The frame of a small indoor robot has a bottom and a middle plate, both 4.76 mm thick. Six equal posts hold them apart, together with the four guide posts of the wheel suspension, which are also 122.24 mm long between their shoulders.

- The gap between the plates is 122.24 mm, the same at every post.
- Each plate has a 9 mm hole on the post's axis.
- From below, an M8 screw reaches 15.2 mm into the post.
- From above, the M8 stud of the next post reaches 11.2 mm into it. That stud is screwed in when this post is already in place, so this one must be held against turning.
- Load: up to 300 N, push or pull, when the robot is pushed over.
- A neighbouring bracket leaves a free radius of 12 mm round the axis.
- Every gram counts in a robot that people must lift over steps.
- Dry indoor air.
- 1,800 a year.

The load is small: 300 N on the 264 mm² of metal round a thread is 1.1 MPa. What matters is equal length, sound M8 threads and a grip for a spanner.

Hexagon bar gives the grip without machining. At 19.05 mm across flats its corners reach 11.0 mm from the axis, inside the free 12 mm. Aluminium 6061-T6 makes a post of about 100 g; in steel it would be nearly 290 g, or 1.1 kg more for the six.

The bar is sawn, then both ends are faced to 122.24 mm on the lathe, the length of the guide posts, which share in setting the gap between the plates. The ends are chamfered to an 18.6 mm land, so no corner digs into a plate.

Both ends are tapped M8, 18 mm deep. That takes the 15.2 mm screw and the 11.2 mm stud with room to spare, and makes the post the same either way up.

CAD program (CadQuery, mm):

```python
"""Lower post."""

import math
import cadquery as cq


def tan(degrees):
    return math.tan(math.radians(degrees))


THICK = 4.76
HEX_BAR = 19.05
HEX_LAND = 18.6
PITCH = {3: 0.5, 4: 0.7, 5: 0.8, 6: 1, 8: 1.25}
TAP_DRILL = {3: 2.5, 4: 3.3, 5: 4.2, 6: 5, 8: 6.8}
PLATE_Z = 27
MIDDLE_Z = 154
FLOOR = PLATE_Z + THICK
LOWER_POST_L = MIDDLE_Z - FLOOR
POST_TAP = 18


def drilled_depth(d, depth):
    return depth + 3 * PITCH[d]


def tapped(d, depth):
    """The room of a blind tapped hole that goes down from z = 0, with its chamfer and the drill's point."""
    core, deep = TAP_DRILL[d] / 2, drilled_depth(d, depth)
    return (
        cq.Workplane("XZ")
        .polyline([(0, 0), (0, -deep - core / tan(59)), (core, -deep), (core, -depth), (d / 2, -depth), (d / 2, -0.3), (d / 2 + 0.3, 0)])
        .close()
        .revolve(360, (0, 0, 0), (0, 1, 0))
    )


def hexagon_post(length):
    """A length of hexagon bar with chamfered ends."""
    land, wide = HEX_LAND / 2, 0.6 * HEX_BAR
    turned = (
        cq.Workplane("XZ")
        .polyline([(0, 0), (land, 0), (wide, wide - land), (wide, length - wide + land), (land, length), (0, length)])
        .close()
        .revolve(360, (0, 0, 0), (0, 1, 0))
    )
    return cq.Workplane("XY").polygon(6, HEX_BAR / math.cos(math.radians(30))).extrude(length).intersect(turned)


hole = tapped(8, POST_TAP)

result = (
    hexagon_post(LOWER_POST_L)
    .cut(hole.translate((0, 0, LOWER_POST_L)))
    .cut(hole.rotate((0, 0, 0), (1, 0, 0), 180))
)
```
